A robot's chest shell is 3 mm ABS and cannot hold a screw. At the right of the waist it has to be fixed to a steel strap on the frame.

Requirements, from a datum on the strap's front face at the middle of its slot; x outward, y forward, z up:
- The strap is 4 mm thick and 30 mm high, with a slot 4 mm high and 7 mm long. A 3.5 mm thread-forming screw, 13 mm long, comes through it from behind.
- The shell's inner face stands about 17 mm outward and runs roughly fore and aft.
- The back shell's seam lies just behind the strap's front face, so the part must stay in front of that face.
- It must stay with the shell when the shell is removed.
- Loads are the shell's weight and pulls by hand.
- Indoors, 200 a year.

The shell needs a solid piece bonded to its inside that a screw can bite into. I print it in ABS, the shell's own material, so the two bond well and grow alike with heat.

The block is 24 mm high and 20 mm deep. It reaches from 7 mm inside the screw's axis out to the wall, about 24 mm in all, and its outer face copies the shell's curve less 0.15 mm for adhesive. That gives a bonded area of roughly 24 x 20 mm. The flat back bears on the strap.

A 2.8 mm pilot hole runs through for the 3.5 mm screw. The strap takes 4 mm of the screw's length and leaves 9 mm in the block. The strap's slot already allows for shells that form thicker or thinner, so the block needs a plain hole only. It prints on a flat face without supports.

The model, in build123d:

```python
"""Waist block right, drawn in its place on the robot: x to the robot's left, y backward, z up from the floor.

The brief's datum lies at (-108, 33.5, 850); its x and y point the other way.
"""

import math
from bisect import bisect
from functools import cache
from itertools import accumulate
from typing import NamedTuple
from build123d import *

class Form(NamedTuple):
    """A sculpted body. A row is (z, middle x, half width, front y, back y, fullness in front, fullness behind)."""

    rows: tuple
    parting: float = 0  # y of the widest line, where the shells meet
    flank: float = 2  # fullness of the sides: 2 is an ellipse
    sections: int = 30


FORMED_WALL = 3
BOND = 0.15  # adhesive line
DRAFT = 1
SKIRT = Form(parting=25, flank=2.3, sections=36, rows=(
    (10, 0, 257, -243, 246, 2.7, 2.7),
    (50, 0, 262, -248, 249, 2.7, 2.7),
    (170, 0, 269, -255, 252, 2.7, 2.7),
    (290, 0, 260, -246, 246, 2.7, 2.7),
    (335, 0, 251, -226, 240, 2.7, 2.7),
    (385, 0, 238, -188, 230, 2.8, 2.7),
    (450, 0, 217, -148, 214, 3, 2.7),
    (550, 0, 186, -120, 187, 3.4, 2.7),
    (660, 0, 160, -113, 156, 4, 2.8),
    (730, 0, 142, -113, 131, 4.6, 3),
    (770, 0, 124, -113, 119, 5, 3),
    (800, 0, 119, -112, 115, 5, 3),
    (850, 0, 117, -108, 112, 5, 3)))
LEAN = 10
TORSO_AT = Location((0, SKIRT.parting, 770), (-LEAN, 0, 0))
TORSO = Form(flank=2.2, sections=52, rows=(
    (-40, 0, 134, -138, 111, 5, 3.4),
    (0, 0, 131, -145, 108, 5, 3.3),
    (63, 0, 128, -158, 105, 5, 3),
    (141, 0, 132, -183, 99, 6, 3),
    (219, 0, 142, -203, 90, 6, 3),
    (287, 0, 150, -215, 82, 6, 3),
    (322, 0, 151, -218, 77, 5.4, 3),
    (350, 0, 151, -212, 73, 5, 3),
    (400, 0, 147, -164, 64, 5, 3),
    (453, 0, 139, -108, 52, 5, 3),
    (497, 0, 123, -60, 37, 4.4, 2.8),
    (520, 0, 98, -34, 25, 3.4, 2.5),
    (533, 0, 60, -16, 13, 2.5, 2.2),
    (539, 0, 16, -4, 4, 2, 2)))
SHOULDER_Y = 50
POST = 25
BLOCK_W = 24
BLOCK_PILOT = 2.8
WAIST_STRAP = (232, 30, 4)
WAIST_BLOCK = (108, 850)
RING_POINTS = 40


def eased(rows, count):
    """Rows at even steps, on curves through the given ones that never overshoot them."""
    steps = [math.hypot(b[0] - a[0], max(abs(v - u) for u, v in zip(a[1:5], b[1:5]))) for a, b in zip(rows, rows[1:])]
    rates = [[(v - u) / h for u, v in zip(a, b)] for a, b, h in zip(rows, rows[1:], steps)]
    slopes = [rates[0], *([2 * p * q / (p + q) if p * q > 0 else 0 for p, q in zip(a, b)] for a, b in zip(rates, rates[1:])), rates[-1]]
    run, out = [0, *accumulate(steps)], []
    for i in range(count):
        s = run[-1] * i / (count - 1)
        k = min(bisect(run, s), len(steps)) - 1
        h, t = steps[k], (s - run[k]) / steps[k]
        out.append([(1 + 2 * t) * (1 - t) ** 2 * a + t * (1 - t) ** 2 * h * p + t * t * (3 - 2 * t) * b + t * t * (t - 1) * h * q
                    for a, b, p, q in zip(rows[k], rows[k + 1], slopes[k], slopes[k + 1])])
    return out


def row_points(form, row):
    """Points round one row: the back half, then the front half."""
    z, middle, half, front, back, full_front, full_back = row
    points = []
    for way, depth, full in ((1, back - form.parting, full_back), (-1, front - form.parting, full_front)):
        turns = [k * math.pi / 400 for k in range(401)]
        fine = [(math.copysign(abs(math.cos(t)) ** (2 / full), math.cos(t)), abs(math.sin(t)) ** (2 / form.flank)) for t in turns]
        run = [0, *accumulate(math.dist(a, b) for a, b in zip(fine, fine[1:]))]
        for k in range(RING_POINTS // 2):
            s = run[-1] * 2 * k / RING_POINTS
            i = bisect(run, s) - 1
            u, v = (a + (b - a) * (s - run[i]) / (run[i + 1] - run[i]) for a, b in zip(fine[i], fine[i + 1]))
            lean = math.tan(math.radians(2 * DRAFT)) * abs(depth) * v * (1 - v) ** 3  # draft beside the parting
            points.append(Vector(middle + way * (half - lean) * u, form.parting + depth * v, z))
    return points


def ring(points):
    """A closed spline through points at even steps."""
    return Wire([Edge.make_spline(points, periodic=True, parameters=list(range(len(points) + 1)))])


@cache
def skin(form, depth=0):
    """The form as a solid, or what lies `depth` under its surface."""
    if not depth:
        return Solid.make_loft([ring(row_points(form, row)) for row in eased(form.rows, form.sections)])
    surface, rings = skin(form).faces().sort_by(SortBy.AREA)[-1], []
    for j in range(form.sections):
        spots = [(i / RING_POINTS, j / (form.sections - 1)) for i in range(RING_POINTS)]
        points = [surface.position_at(*spot) - surface.normal_at(*spot) * depth for spot in spots]
        if j in (0, form.sections - 1):
            level = sum(p.Z for p in points) / RING_POINTS
            points = [Vector(p.X, p.Y, level) for p in points]
        rings.append(ring(points))
    return Solid.make_loft(rings)


def facing_front(y):
    """The plane across y, with x to the robot's left and its second axis up."""
    return Plane.XZ.offset(-y)


def handed(part, side, about=Plane.YZ):
    """The left piece as it is, or its mirror image for the right."""
    if side > 0:
        return part
    with BuildPart() as other:
        add(part)
        mirror(about=about, mode=Mode.REPLACE)
    return other.part


def torso_lining():
    return skin(TORSO, FORMED_WALL + BOND).moved(TORSO_AT)


@cache
def make_waist_block_left():
    x, z = WAIST_BLOCK
    with BuildPart() as block:
        with BuildSketch(facing_front(SHOULDER_Y - POST / 2 - WAIST_STRAP[2])):
            with Locations((x - 7, z)):
                Rectangle(40, BLOCK_W, align=(Align.MIN, Align.CENTER))
            with Locations((x, z)):
                Circle(BLOCK_PILOT / 2, mode=Mode.SUBTRACT)
        extrude(amount=20)
        add(torso_lining(), mode=Mode.INTERSECT)
    return block.part


result = handed(make_waist_block_left(), -1)
```
